Three hundred sweeping machines a year each carry a stack of lidars on the roof, and the stack needs a single support from the frame inside. The support stands on the flat top of a 40 mm square steel tube and ends under a 6 mm steel plate whose underside is 159 mm higher; both joints are permanent. The stack weighs about 7 kg, its axis is 89 mm ahead of the support's, and its top is 455 mm above the tube. Someone may grab it there and pull with 300 N in any direction, and the lidars must not shift.

The grab decides the section: 300 N × 455 mm = 137 N m at the foot, from any side. A square tube is equally stiff both ways. At 40 × 40 × 2 mm with rounded corners it has about 3,540 mm³, so the stress is 39 MPa, or about 52 MPa for a diagonal pull, against 235. The stack's own weight, 7 kg on 89 mm, adds only 6 N m.

Forty millimetres also matches the tube it stands on, so two of its walls stand over that tube's side walls, and the load doesn't dent the thin top between them.

The post is sawn square to 159 mm, and its length sets the plate's height. It is welded to tube and plate, which closes both ends. A 4 mm hole halfway up one wall lets the air out during welding and in the paint oven. At that height the pull has a lever of 375 mm and gives 113 N m, or 32 MPa. The hole's edge sees about three times that, 95 MPa: more than the foot, but still well under 235. It is powder-coated with the frame.

The model, in build123d:

```python
"""Mast post."""

from build123d import *

TUBE = 40
TUBE_WALL = 2
TUBE_R = 3
TAPPED = 6
TOP_Z = 1060
HEAD_Z = 1245
TOP = TOP_Z + TUBE / 2
UNDER = (Align.CENTER, Align.CENTER, Align.MAX)


def holes(diameter, points, plane=Plane.XY, depth=None):
    """Holes in the part being built, square to the plane: right through, or so deep below it."""
    with Locations(*[plane * Pos(*p) for p in points]):
        Cylinder(diameter / 2, depth or 4000, align=UNDER if depth else Align.CENTER, mode=Mode.SUBTRACT)


length = HEAD_Z - TAPPED - TOP
nuts = ()

with BuildPart() as part:
    with BuildSketch():
        RectangleRounded(TUBE, TUBE, TUBE_R)
        RectangleRounded(TUBE - 2 * TUBE_WALL, TUBE - 2 * TUBE_WALL, TUBE_R - TUBE_WALL, mode=Mode.SUBTRACT)
    extrude(amount=length)
    holes(4, [(0, length / 2)], Plane.XZ.offset(TUBE / 2), 5)
    if nuts:
        holes(9, [(0, z) for z in nuts], Plane.XZ.offset(5 - TUBE / 2), 6)

result = part.part
```
